At the lower end of a hydraulic leg, one part must join the foot's ball stud to the cylinder and house the stroke sensor. Its datum is the face on which the nuts of four M10 tie rods bear, on a 62 mm square, with 25 kN each. The stud's M20 × 1.5 thread comes from below: its 40 mm washer, ground to suit so that the tight stud's slot points the right way, seats 24 mm below the datum, its tip ends 2 mm below, and a slot 6.2 mm wide and 7.5 mm deep across the tip is there to lock it. Above, a 70 mm tube stands 31 mm from the datum. Inside that tube sits the sensor, with a 48 mm head, a locking groove 3 to 9 mm from its base, and wires that leave behind it and must end at an M12 socket on a flank. The leg pulls or pushes with up to 35 kN. Yearly need: 60.

The stud's thread, the sensor's seat and the tube's pilot share one axis, so a single C45 piece holds them all, milled from square bar. The plate is 85 mm square and 35 mm thick, with a 40 mm boss reaching down to the washer.

From above, the bores step inward: 70 mm for the tube, 4 mm deep; 48 mm for the sensor, 12 mm deep; then a 36 mm room, 10 mm deep, where the wires turn. An 8 mm hole takes them to an M12 thread on one flank. An M5 set screw from the opposite flank enters the sensor's groove.

Under the wires' room, the boss meets the plate through a ring only 9 mm high: 35 kN on π × 36 × 9 mm² is about 34 MPa of shear, which is still low for C45.

A reamed cross hole, 5 mm below the datum, takes a 6 mm pin through the stud's slot. The stud then can't unscrew, however the load reverses.

The model, in build123d:

```python
"""Tail cap."""

import math
from functools import cache
from typing import NamedTuple
from build123d import *

LEAD_IN = 0.5
PIN_FIT = 0.02  # a dowel's hole is so much under size where it is pressed, and so much over where it slips
STUDS = {"head": (22, 42, 54, 72), "foot": (28, 36, 44, 62)}  # the neck, where it ends, and the collar's two ends
FOOT_SHOULDER = STUDS["foot"][-1]
STUD_THREAD = 20
STUD_PITCH = 1.5
STUD_L = 26
WASHER_T = 4
LOCK_PIN_D = 6
LOCK_PIN_SUNK = 3
HEAD_W = 85
HEAD_BEVEL = 8
TIE_D = 10
TIE_SQUARE = 62
TAIL_D = 70
TAIL_PILOT = 4
CAP_AT, CAP_T, CAP_BOSS = 90, 35, 40
SENSOR_HEAD = (48, 21.2)
SENSOR_SUNK = 12
SENSOR_GROOVE = (43, 3, 9)
SENSOR_SCREW_AT = (SENSOR_GROOVE[1] + SENSOR_GROOVE[2]) / 2
WIRE_ROOM = (36, 10)
WIRE_HOLE = 8
COARSE = {4: 0.7, 5: 0.8, 6: 1, 8: 1.25, 10: 1.5, 12: 1.75, 20: 2.5}
CLEAR = {4: 4.5, 6: 6.6, 8: 9, 10: 11, 12: 13.5}
X = Vector(1, 0, 0)
Z = Vector(0, 0, 1)
ON = (Align.CENTER, Align.CENTER, Align.MIN)
BOTH = (1, -1)


def tan(degrees):
    return math.tan(math.radians(degrees))


def turned(point, angle):
    return Vector(point).rotate(Axis.Z, angle)


def point_in(frame, *point):
    return (frame * Pos(*point)).position


def way_in(frame, way=Z):
    return point_in(frame, *way) - frame.position


def facing(at, out, arm=None):
    """A place whose z points out of a face, and whose x points along arm."""
    return Plane(at, x_dir=arm, z_dir=out).location


class Drilling(NamedTuple):
    """A hole: its mouth, the way in, its diameter and full depth; a thread is drawn at its major diameter."""

    at: Vector
    way: Vector
    d: float
    depth: float
    kind: str = "drilled"  # drilled, flat or reamed
    thread: float = 0
    pitch: float = 0
    thread_depth: float = 0


def plain(at, way, d, depth, kind="drilled"):
    return Drilling(Vector(at), Vector(way).normalized(), d, depth, kind)


def tapped(at, way, size, screw_in, pitch=None, depth=None):
    """A tapped hole for a screw that goes screw_in deep."""
    pitch = pitch or COARSE[size]
    thread_depth = math.ceil(screw_in + 1.5 * pitch)
    return Drilling(Vector(at), Vector(way).normalized(), round(size - pitch + 0.01, 1), depth or thread_depth + math.ceil(2 * pitch), "drilled", size, pitch, thread_depth)


def corners_of(width, height):
    return [(sx * width / 2, sy * height / 2) for sx in BOTH for sy in BOTH]


def half_section(points):
    """A closed outline of (radius, z), to be revolved."""
    with BuildSketch(Plane.XZ) as section:
        Polygon(*points, align=None)
    return section.sketch


@cache
def hole_shape(d, depth, kind, thread, thread_depth):
    mouth = [(thread / 2, -1), (thread / 2, thread_depth), (d / 2, thread_depth)] if thread else [(d / 2, -1)]
    with BuildPart() as shape:
        revolve(half_section([(0, -1), *mouth, (d / 2, depth), (0, depth + (kind != "flat") * d / 2 / tan(59))]), Axis.Z)
    return shape.part


def drill(holes):
    add([facing(h.at, h.way) * hole_shape(h.d, h.depth, h.kind, h.thread, h.thread_depth) for h in holes], mode=Mode.SUBTRACT)


def seat_bore(frame, d, depth, lead_in=LEAD_IN):
    """A bored seat under the origin of frame, with a lead-in."""
    r = d / 2
    revolve(frame * half_section([(0, 1), (r + lead_in + 1, 1), (r, -lead_in), (r, -depth), (0, -depth)]), Axis(frame.position, way_in(frame)), mode=Mode.SUBTRACT)


def barrel_of(d, z_from, z_to, mode=Mode.ADD, plane=Plane.XY):
    with Locations(plane.offset(z_from)):
        Cylinder(d / 2, z_to - z_from, align=ON, mode=mode)


def into(place):
    return place.position, way_in(place, -Z)


TIES = corners_of(TIE_SQUARE, TIE_SQUARE)
HEAD_OUTLINE = [tuple(turned((HEAD_W / 2, s * (HEAD_W / 2 - HEAD_BEVEL), 0), angle))[:2] for angle in (0, 90, 180, 270) for s in (-1, 1)]
BOSS_L, SENSOR_FLOOR = CAP_AT - FOOT_SHOULDER - WASHER_T, CAP_T - TAIL_PILOT - SENSOR_SUNK
CAP_THREAD = tapped((0, 0, -BOSS_L), Z, STUD_THREAD, BOSS_L + SENSOR_FLOOR - WIRE_ROOM[1] + 1, STUD_PITCH)
SENSOR_SCREW = tapped((-HEAD_W / 2, 0, SENSOR_FLOOR + SENSOR_SCREW_AT), X, 5, (HEAD_W - SENSOR_HEAD[0]) / 2 + 1)
LOCK_PIN_PORT = facing((CAP_BOSS / 2, 0, STUD_L - WASHER_T - BOSS_L - LOCK_PIN_SUNK), X)
LOCK_PIN_HOLE = plain(*into(LOCK_PIN_PORT), LOCK_PIN_D - PIN_FIT, CAP_BOSS + 1, "reamed")
SENSOR_PORT = facing((HEAD_W / 2, 0, SENSOR_FLOOR - WIRE_ROOM[1] / 2), X, Z)
WIRE_WAY = [tapped(*into(SENSOR_PORT), 12, 7, 1), plain(*into(SENSOR_PORT), WIRE_HOLE, (HEAD_W - WIRE_ROOM[0]) / 2 + 2)]


def tail_cap_holes():
    return [plain((*at, 0), Z, CLEAR[TIE_D], CAP_T + 1) for at in TIES] + [CAP_THREAD, LOCK_PIN_HOLE, SENSOR_SCREW, *WIRE_WAY]


with BuildPart() as cap:
    with BuildSketch():
        Polygon(*HEAD_OUTLINE, align=None)
    extrude(amount=CAP_T)
    barrel_of(CAP_BOSS, -BOSS_L, 0)
    seat_bore(Pos(0, 0, CAP_T), TAIL_D, TAIL_PILOT)
    seat_bore(Pos(0, 0, CAP_T - TAIL_PILOT), SENSOR_HEAD[0], SENSOR_SUNK)
    barrel_of(WIRE_ROOM[0], SENSOR_FLOOR - WIRE_ROOM[1], SENSOR_FLOOR, Mode.SUBTRACT)
    drill(tail_cap_holes())

result = cap.part
```
